We need the lower housing of the drive unit in a small tracked pet robot. Datum: floor z = 0, robot's middle x = 0, y rearward; millimetres.

- Wheel axles: y ±19, z 8.5. Rear: bronze bushes 3 × 5 × 3, starting at x 11.55 and 16.1. Front: fixed 3 mm pins, knurled over 4.5 of the length that is pressed in.
- Wheel load: up to 53 N on one wheel, at x 17.9.
- Room: tracks begin at x 13.4. Round the axles, 8 mm diameter is free to x 19.1 (rear) and 14.5 (front). Stay within y ±29.2 and 2.5 above the floor.
- Inside: 1 mm motor plates from x 6.3; gears of 16.0 diameter at y 15.4, z 13.6, and 8.6 on the rear axle.
- A lid closes it at z 18.1.
- Latches, 7 wide, slide at both ends at z 14.8; a bolt 5 wide comes out through each end wall. From each latch a thumb tab, 5.4 wide, hangs through the floor at y ±22.9 to ±25.1. It is drawn 1.8 inward against a spring of 3.4 diameter at z 11.2.
- Through the floor: a button at y −10.4 and a 14 × 13.6 contact carrier centred at y 3.

Weight here helps the robot right itself. It takes motor heat and floor dirt. 60,000 a year.

The housing has to be stiff, carry heat and be heavy for its size. Zinc does all three, and die casting forms the many ribs and pockets in one shot at 60,000 a year.

The tub is 25.6 mm wide and 57.6 long, with a 1.2 floor. The floor drops only where the gears need it, into troughs with 0.9 walls; the lowest is 3.1 above the ground. The rear bosses reach to x = 19, so the outer bush sits under the wheel load. The front bosses stop at 14.4. With 53 N on one wheel, a front boss sees 53 × 5.1 = 270 N·mm at the case's side, about 14 MPa in its 6 mm section with a 3 mm bore.

Bush and pin bores are drilled after casting, since a press fit needs closer size than a drafted core gives. The bush bores are then reamed to 4.98: the bushes have only 0.02 of grip, and a drill alone can cut wider than that. Slots hold the motor plates, ribs guide the latches, and two pegs on the rim locate the lid. Most inside walls have 1.7° of draft. The trough of the gear on each rear axle is round only up to z 8.5, and from there its walls rise straight with the same draft. A full round would close in again behind the gear, overhang by 0.06 where it meets the floor at z 9.2, and lock the casting on its die.

CAD program (FreeCAD, mm):

```python
"""Drive case."""

import FreeCAD as App
import Part
from FreeCAD import Vector
from math import cos, radians, sin, sqrt, tan

DRAFT, CAST_DRAFT = 0.6, 1.7  # the die castings' inside corners are R0.4, and are drawn sharp
METAL_SCREW_D = 1.6
TAP_DRILL = 1.25
COVER_SCREW_L = 5
AXLE_Y, AXLE_Z = 19, 8.5
FIRST_MODULE = 0.3
SECOND_MODULE = 0.4
PINION_TEETH, CLUSTER_TEETH, OUTPUT_TEETH = 11, 52, 20  # 4.73 x 1.82 = 8.6 to 1
CLUSTER_ANGLE, MOTOR_Z = 125, 15
FIRST_CENTRES = FIRST_MODULE * (PINION_TEETH + CLUSTER_TEETH) / 2
SECOND_CENTRES = SECOND_MODULE * (PINION_TEETH + OUTPUT_TEETH) / 2
CLUSTER_Y = AXLE_Y + SECOND_CENTRES * cos(radians(CLUSTER_ANGLE))
CLUSTER_Z = AXLE_Z + SECOND_CENTRES * sin(radians(CLUSTER_ANGLE))
MOTOR_Y = CLUSTER_Y - sqrt(FIRST_CENTRES**2 - (MOTOR_Z - CLUSTER_Z) ** 2)
PLATE_X = 6.3
PLATE_T = 1
PLATE_Y = (-4.8, 27.2)
PLATE_Z = 10.5
GEAR_X = 7.45
OUTPUT_X = 9.6
BORE_LEAD = 0.3
CLUSTER_WELL, OUTPUT_WELL, WELL_WALL, WELL_PLAY = 8.35, 4.5, 0.9, 0.4  # the output gear's well holds it upright and within 0.25 of its axis while its shaft is pressed in
BUSH_D = 5
BUSH_BORE = 4.98
BUSH_BOSS_D = 7.4
BUSH_BOSS_END = 19
IDLER_BOSS_D = 6
IDLER_BOSS = (7.5, 14.4)
PIN_BORE = 2.95
PIN_TIP = 9.3
BELLY_Z, BELLY_FLAT, BELLY_END_Z = 5.4, 9, 9
CASE_X, CASE_Y, CASE_RIM, CASE_WALL, CASE_SIDE = 12.8, 28.8, 18.1, 1.2, 1.1
CASE_END, CASE_FRONT_SIDE = 24.2, 1.9  # where the screws' blocks begin; the side walls ahead of the motors
CASE_SCREW = (10, 26.2)
CASE_PEG = (5, 25.8)
LOCATING_PEG_D = 1.5
LATCH_Z = 14.8
LATCH_W = 7
LATCH_TRAVEL = 1.8
BOLT_W = 5
THUMB_W = 5.4
THUMB_Y = (22.9, 25.1)
SPRING_Y = 16.2
SPRING_Z = 11.2
SPRING_D = 3.4
BUTTON_Y = -10.4
BUTTON_D = 6.2
BUTTON_SKIRT_D = 7.6
BUTTON_SEAT = 7.6
BUTTON_DISH_D = 9
PAD_T = 0.4
PAD_Z = 4.7
PAD_SUNK = 0.2
CARRIER_X, CARRIER_Y, CARRIER_RIM, CARRIER_SEAT = 7, (-3.8, 9.8), 1, 5.9  # the pads' insulator
SIDES = (1, -1)
CASE_SCREWS = [(sx * CASE_SCREW[0], sy * CASE_SCREW[1]) for sx in SIDES for sy in SIDES]
CASE_PEGS = [(CASE_PEG[0], s * CASE_PEG[1]) for s in SIDES]  # both on the left: the cover fits one way only


def axle(side, x, y, z, turn=0):
    """Axes of a piece that turns about x: z points outward on that side, and x stands `turn` degrees from +y toward +z."""
    c, s = cos(radians(turn)), sin(radians(turn))
    rotation = App.Rotation(Vector(0, c, s), Vector(0, -side * s, side * c), Vector(side, 0, 0), "ZXY")
    return App.Placement(Vector(side * x, y, z), rotation).toMatrix()


def block(x, y, z, draft=0):
    """A block between pairs of coordinates. It has its size at the first z, and grows by the draft toward the second."""
    (x0, x1), (y0, y1), (z0, z1) = sorted(x), sorted(y), sorted(z)
    growth = (z1 - z0) * tan(radians(draft))
    low, high = (0, growth) if z[0] < z[1] else (growth, 0)
    # a wedge tapers along its y, which is then turned up to z
    wedge = Part.makeWedge(x0 - low, z0, -y1 - low, -y1 - high, x0 - high,
                           x1 + low, z1, -y0 + low, -y0 + high, x1 + high)
    return wedge.rotated(Vector(0, 0, 0), Vector(1, 0, 0), 90)


def turned(*profile):
    """A solid of revolution about z through points (radius, z)."""
    points = [Vector(r, 0, z) for r, z in profile]
    return Part.Face(Part.makePolygon(points + points[:1])).revolve(Vector(0, 0, 0), Vector(0, 0, 1), 360)


def prism(points, x):
    """An outline of points (y, z), drawn along x from one place to the other."""
    outline = [Vector(x[0], y, z) for y, z in points]
    return Part.Face(Part.makePolygon(outline + outline[:1])).extrude(Vector(x[1] - x[0], 0, 0))


def peg(d, z, draft=DRAFT):
    """A round post or cored hole on the z axis. It has its size at the first z, and grows by the draft toward the second."""
    return turned((0, z[0]), (d / 2, z[0]), (d / 2 + abs(z[1] - z[0]) * tan(radians(draft)), z[1]), (0, z[1]))


def belly(lift=0.0):
    """The side view of the case from its belly, or from `lift` above it, to over its rim."""
    return [(-CASE_Y, CASE_RIM + 1), (-CASE_Y, BELLY_END_Z + lift), (-BELLY_FLAT, BELLY_Z + lift), (BELLY_FLAT, BELLY_Z + lift), (CASE_Y, BELLY_END_Z + lift), (CASE_Y, CASE_RIM + 1)]


def gear_wells(side, wall=0.0):
    """The troughs that the cluster and the output gear dip into, or their outsides."""
    wells = []
    inset = side * tan(radians(CAST_DRAFT))  # the limiting block begins 1 below the trough
    for y, z, radius, x in ((CLUSTER_Y, CLUSTER_Z, CLUSTER_WELL, (GEAR_X, OUTPUT_X)), (AXLE_Y, AXLE_Z, OUTPUT_WELL, (OUTPUT_X - WELL_PLAY, CASE_X))):
        x, top = (side * (x[0] - wall), side * (CASE_X + 1 if wall else x[1])), BELLY_END_Z + (wall / 2 or CASE_WALL)
        well = peg(2 * (radius + wall), (0, CASE_X), 0).transformed(axle(side, 0, y, z, 90))
        if not wall and z < top:  # above its axle the output gear's trough rises straight, so that the die can draw out
            well = well.fuse(block((0, side * CASE_X), (y - radius, y + radius), (z, CASE_RIM), CAST_DRAFT)).removeSplitter()
        limits = block((x[0] + inset, x[1] - inset), (-CASE_Y, CASE_Y), (z - radius - wall - 1, top), CAST_DRAFT)
        wells.append(well.common(limits).removeSplitter())
    return wells


def plate_slot(side):
    return block((side * (PLATE_X - 0.03), side * (PLATE_X + PLATE_T + 0.03)), (PLATE_Y[0] - 0.05, PLATE_Y[1] + 0.05), (PLATE_Z, CASE_RIM + 1), DRAFT)


def rib(x, y, top=CASE_RIM):
    """A wall in the drive case: it has its size at its top."""
    return block(x, y, (top, BELLY_Z - 1.5), CAST_DRAFT)


def latch_housing(end):
    """The walls round a latch: guides, rails that carry it and stop its tab, and a trough and seat for the spring."""
    seat, stop, trough = SPRING_Y - 1.3, THUMB_Y[0] - LATCH_TRAVEL, SPRING_D / 2 + 0.4
    walls = [rib((-LATCH_W / 2 - 1, LATCH_W / 2 + 1), (end * (seat + 0.2), end * (SPRING_Y - 0.15)), LATCH_Z),
             rib((-LATCH_W / 2, LATCH_W / 2), (end * (seat + 0.5), end * (stop - 0.4)), SPRING_Z - SPRING_D / 2 - 0.1)]
    for s in SIDES:
        walls += [rib((s * (LATCH_W / 2 + 0.25), s * (PLATE_X - 0.45)), (end * (seat + 0.1), end * CASE_Y)),
                  rib((s * trough, s * (LATCH_W / 2 + 1)), (end * (seat + 0.5), end * stop), LATCH_Z),
                  rib((s * (THUMB_W / 2 + 0.35), s * (LATCH_W / 2 + 1)), (end * (stop - 1), end * CASE_Y), LATCH_Z),
                  rib((s * (LATCH_W / 2 + 1), s * CASE_X), (end * CASE_END, end * CASE_Y))]
    return walls


def case_room():
    inside, end, floor, top = CASE_X - CASE_SIDE, CASE_Y - CASE_WALL, BELLY_Z - 1.5, CASE_RIM + 1
    room = prism(belly(CASE_WALL), (-CASE_X, CASE_X))
    room = room.fuse([well for s in SIDES for well in gear_wells(s)]).removeSplitter()
    room = room.common(block((-inside, inside), (-end + 0.35, end - 0.35), (floor, top), CAST_DRAFT)).removeSplitter()
    ribs = [wall for s in SIDES for wall in latch_housing(s)]
    for s in SIDES:
        ribs += [rib((s * (PLATE_X - 1.2), s * CASE_X), (PLATE_Y[0] - 1.2, PLATE_Y[0] + 1.4)),
                 rib((s * (CASE_X - CASE_FRONT_SIDE + 0.4), s * CASE_X), (-CASE_Y, MOTOR_Y - 3)),
                 peg(IDLER_BOSS_D, (PLATE_X - 1, CASE_X), 0).transformed(axle(s, 0, -AXLE_Y, AXLE_Z, -90)),
                 rib((s * (PLATE_X - 1), s * CASE_X), (-AXLE_Y - IDLER_BOSS_D / 2, -AXLE_Y + IDLER_BOSS_D / 2), AXLE_Z)]
    # the button's collar has its seam inside the latch's wall
    collar = peg(BUTTON_SKIRT_D + 2.2, (13, floor), CAST_DRAFT).rotated(Vector(0, 0, 0), Vector(0, 0, 1), -90)
    ribs.append(collar.translated(Vector(0, BUTTON_Y, 0)))
    room = room.cut(ribs).removeSplitter()
    room = room.fuse(peg(BUTTON_SKIRT_D + 0.2, (BUTTON_SEAT, top), CAST_DRAFT).translated(Vector(0, BUTTON_Y, 0))).removeSplitter()
    slots = [plate_slot(s).common(block((-CASE_X, CASE_X), y, (0, top))) for s in SIDES for y in ((-CASE_Y, 0), (SPRING_Y - 2, CASE_Y))]
    return room.fuse(slots).removeSplitter()


def case_cores(side):
    """What the side core of that side forms: a lead for the bushes' bore."""
    return [peg(BUSH_BORE - 0.5, (BUSH_BOSS_END, CASE_X - CASE_SIDE - 0.2), -2).transformed(axle(side, 0, AXLE_Y, AXLE_Z))]


def carrier_room(play=0.0):
    """The charging pads' carrier, or with play its place in the case: a plate in a recess, and a plug that fills a window in the floor."""
    x, (front, back) = CARRIER_X + play, (CARRIER_Y[0] - play, CARRIER_Y[1] + play)
    return [block((-x, x), (front, back), (CARRIER_SEAT, PAD_Z + PAD_T - PAD_SUNK), CAST_DRAFT),
            block((CARRIER_RIM - x, x - CARRIER_RIM), (front + CARRIER_RIM, back - CARRIER_RIM), (BELLY_Z + CASE_WALL, CARRIER_SEAT), CAST_DRAFT)]


def belly_openings():
    """The holes and recesses that the case's die forms from below."""
    hole, dish = BUTTON_D / 2 + 0.15, BUTTON_DISH_D / 2
    button = turned((0, BUTTON_SEAT), (hole, BUTTON_SEAT), (hole, BELLY_Z + dish - hole), (dish + 1, BELLY_Z - 1), (0, BELLY_Z - 1))
    holes = [button.translated(Vector(0, BUTTON_Y, 0)), *carrier_room(0.1)]
    return holes + [block((-THUMB_W / 2 - 0.2, THUMB_W / 2 + 0.2), (s * (THUMB_Y[0] - LATCH_TRAVEL + 0.15), s * (CASE_Y - CASE_WALL - 0.4)), (BELLY_END_Z + CASE_WALL, 0), CAST_DRAFT) for s in SIDES]


def case_casting():
    case = prism(belly(), (-CASE_X, CASE_X))
    case = case.fuse([well for s in SIDES for well in gear_wells(s, WELL_WALL)]).removeSplitter()
    case = case.fuse([peg(IDLER_BOSS_D, (IDLER_BOSS[0], CASE_X), 0).transformed(axle(s, 0, -AXLE_Y, AXLE_Z)) for s in SIDES]).removeSplitter()
    case = case.common(block((-CASE_X - 1, CASE_X + 1), (-CASE_Y, CASE_Y), (CASE_RIM, 0), -1)).removeSplitter()
    bosses = []
    for s in SIDES:
        bosses += [peg(BUSH_BOSS_D, (BUSH_BOSS_END, CASE_X), CAST_DRAFT).transformed(axle(s, 0, AXLE_Y, AXLE_Z)),
                   peg(IDLER_BOSS_D, (CASE_X, IDLER_BOSS[1]), -CAST_DRAFT).transformed(axle(s, 0, -AXLE_Y, AXLE_Z))]
    case = case.fuse(bosses).removeSplitter()
    case = case.cut(case_room()).removeSplitter()
    case = case.cut([block((-BOLT_W / 2 - 0.2, BOLT_W / 2 + 0.2), (s * (CASE_Y - 3), s * (CASE_Y + 1)), (LATCH_Z, CASE_RIM + 1), CAST_DRAFT) for s in SIDES]).removeSplitter()
    case = case.fuse([peg(LOCATING_PEG_D, (CASE_RIM, CASE_RIM + CASE_WALL), -5).translated(Vector(x, y, 0)) for x, y in CASE_PEGS]).removeSplitter()
    return case.cut(belly_openings() + [core for s in SIDES for core in case_cores(s)]).removeSplitter()


def drilled(d, depth, lead=0.0):
    """A hole from z = 0 downward, with a chamfer at its mouth and the drill's point under its depth."""
    mouth = [(d / 2 + lead, 0), (d / 2, -lead)] if lead else [(d / 2, 0)]
    return turned((0, 0), *mouth, (d / 2, -depth), (0, -depth - 0.3 * d))


COVER_THREAD = COVER_SCREW_L - CASE_WALL + 0.7  # depth of the tapped holes
PIN_DEPTH = IDLER_BOSS[1] - PIN_TIP - 0.2  # the pin's tip stops on the drill's cone


def make_case():
    case = case_casting()
    for s in SIDES:
        bore = drilled(BUSH_BORE, BUSH_BOSS_END - OUTPUT_X, BORE_LEAD).common(peg(2 * BUSH_D, (0, OUTPUT_X + 1 - BUSH_BOSS_END), 0))
        case = case.cut(bore.transformed(axle(s, BUSH_BOSS_END, AXLE_Y, AXLE_Z)))
        case = case.cut(drilled(PIN_BORE, PIN_DEPTH, BORE_LEAD).transformed(axle(s, IDLER_BOSS[1], -AXLE_Y, AXLE_Z)))
    holes = []
    for x, y in CASE_SCREWS:
        at = Vector(x, y, CASE_RIM)
        holes += [peg(METAL_SCREW_D, (0, -COVER_THREAD), 0).translated(at), drilled(TAP_DRILL, COVER_THREAD + 1).translated(at)]
    return case.cut(holes).removeSplitter()


result = make_case()
Part.show(result)
```
